In the slow end of a servo gearbox, a pinion turns freely on a fixed 1.5 mm pin and drives a 36-tooth wheel of module 0.3, shift -0.45, at 7.05 mm centre distance. It receives up to 0.18 N m through a separate gear wheel, 1.4 mm thick, that must be fixed to it for good with its underside 1.0 mm above the pinion's lower end. The driven wheel's teeth lie from 2.55 to 5.35 mm above that same end. Another gear turns 0.05 mm below it, and a washer lies at 5.4 mm. Play on the pin shows up at the servo's output, so it must stay near 0.015 mm; the room is greased, and 30,000 are needed annually.

The centre distance calls for 11 teeth, and a shift of +0.45 matches the wheel and avoids undercut. These teeth carry up to 0.18 / 0.00165 = 109 N at stall, so I choose 16MnCr5 with a hard case over a tough core.

The wheel is separate because a hob cutting the pinion would run into it. The pinion is turned first, then hobbed along its whole 5.35 mm. At the lower end a 2.7 mm hub lies just inside the 2.82 mm root circle, so the hob clears it, and its 1.0 mm length sets the wheel's height. Next come 1.4 mm of teeth turned down to 3.6 mm. The wheel presses onto these stubs, which key it against turning, and stops at the full teeth above.

The bore is reamed to 1.505 mm before hobbing, and the teeth are cut from it, so they run true to the pin. Hardening and the wheel's press fit can each move it by some microns, too much for a play of 0.015 mm, so it is lapped to 1.515 mm last, with the wheel on.

The model, in CadQuery:

```python
"""Third pinion."""

import math
import cadquery as cq

THINNING = 0.04
SHIFT = 0.45
MODULE = 0.3
TEETH = 11
ANGLE = 20
TIP_D = round(MODULE * (TEETH + 2 + 2 * SHIFT), 2)
ROOT_D = MODULE * (TEETH - 2.5 + 2 * SHIFT)
MIDDLE_PIN_D = 1.5
PIN_PLAY = 0.015
MIDDLE_BORE = MIDDLE_PIN_D + PIN_PLAY
END_PLAY = 0.05
GEAR_GAP = 0.15
BREAK = 0.1
SOCKET_L = 1.2
DECK_LOW = 18.35
GEAR_1_Z = DECK_LOW + SOCKET_L + END_PLAY
GEAR_1_H = 2.0
BELL_TOP = 22.5
GEAR_3_Z, WHEEL_3_Z, WHEEL_3_T, STACK_TOP = GEAR_1_Z + GEAR_1_H + END_PLAY, BELL_TOP + GEAR_GAP, 1.4, 27.0
GEAR_3_H, HUB_D, HUB_L = STACK_TOP - GEAR_3_Z, 2.7, WHEEL_3_Z - GEAR_3_Z
STUB_D = 3.6
STUB_END = HUB_L + WHEEL_3_T


def polar(radius, degrees):
    return (radius * math.cos(math.radians(degrees)), radius * math.sin(math.radians(degrees)))


def flank(tip_d):
    """Radius and half angle of a tooth at its root, and at the foot, middle and tip of its involute."""
    pitch, angle = MODULE * TEETH / 2, math.radians(ANGLE)
    base, root = pitch * math.cos(angle), ROOT_D / 2
    half = (math.pi / 2 + 2 * SHIFT * math.tan(angle) - THINNING) / TEETH + math.tan(angle) - angle
    foot = max(base, root)
    radii = (foot, (foot + tip_d / 2) / 2, tip_d / 2)
    curve = [(r, math.degrees(half - math.tan(math.acos(base / r)) + math.acos(base / r))) for r in radii]
    return [(root, curve[0][1]), *curve]


def toothed(tip_d):
    """An involute gear's outline, with a tooth on +x."""
    root, foot, middle, tip = flank(tip_d)
    step = 360 / TEETH
    outline = cq.Workplane("XY").moveTo(*polar(root[0], -root[1]))
    for centre in (k * step for k in range(TEETH)):
        outline = (
            outline.lineTo(*polar(foot[0], centre - foot[1]))
            .threePointArc(polar(middle[0], centre - middle[1]), polar(tip[0], centre - tip[1]))
            .threePointArc(polar(tip[0], centre), polar(tip[0], centre + tip[1]))
            .threePointArc(polar(middle[0], centre + middle[1]), polar(foot[0], centre + foot[1]))
            .lineTo(*polar(root[0], centre + root[1]))
            .threePointArc(polar(root[0], centre + step / 2), polar(root[0], centre + step - root[1]))
        )
    return outline.close()


def turned(profile):
    """A solid revolved about the upright axis, from (diameter, z) points."""
    points = [(d / 2, z) for d, z in profile]
    return cq.Workplane("XZ").polyline(points).close().revolve(360, (0, 0, 0), (0, 1, 0))


def third_pinion_profile():
    """Hub, stub and blank of the teeth."""
    return [(HUB_D - 2 * BREAK, 0), (HUB_D, BREAK), (HUB_D, HUB_L), (STUB_D - 2 * BREAK, HUB_L), (STUB_D, HUB_L + BREAK), (STUB_D, STUB_END), (TIP_D, STUB_END)]


blank = turned([*third_pinion_profile(), (TIP_D, GEAR_3_H), (MIDDLE_BORE, GEAR_3_H), (MIDDLE_BORE, BREAK), (MIDDLE_BORE + 2 * BREAK, 0)])
teeth = toothed(TIP_D + 0.01).extrude(GEAR_3_H)

result = blank.intersect(teeth)
```
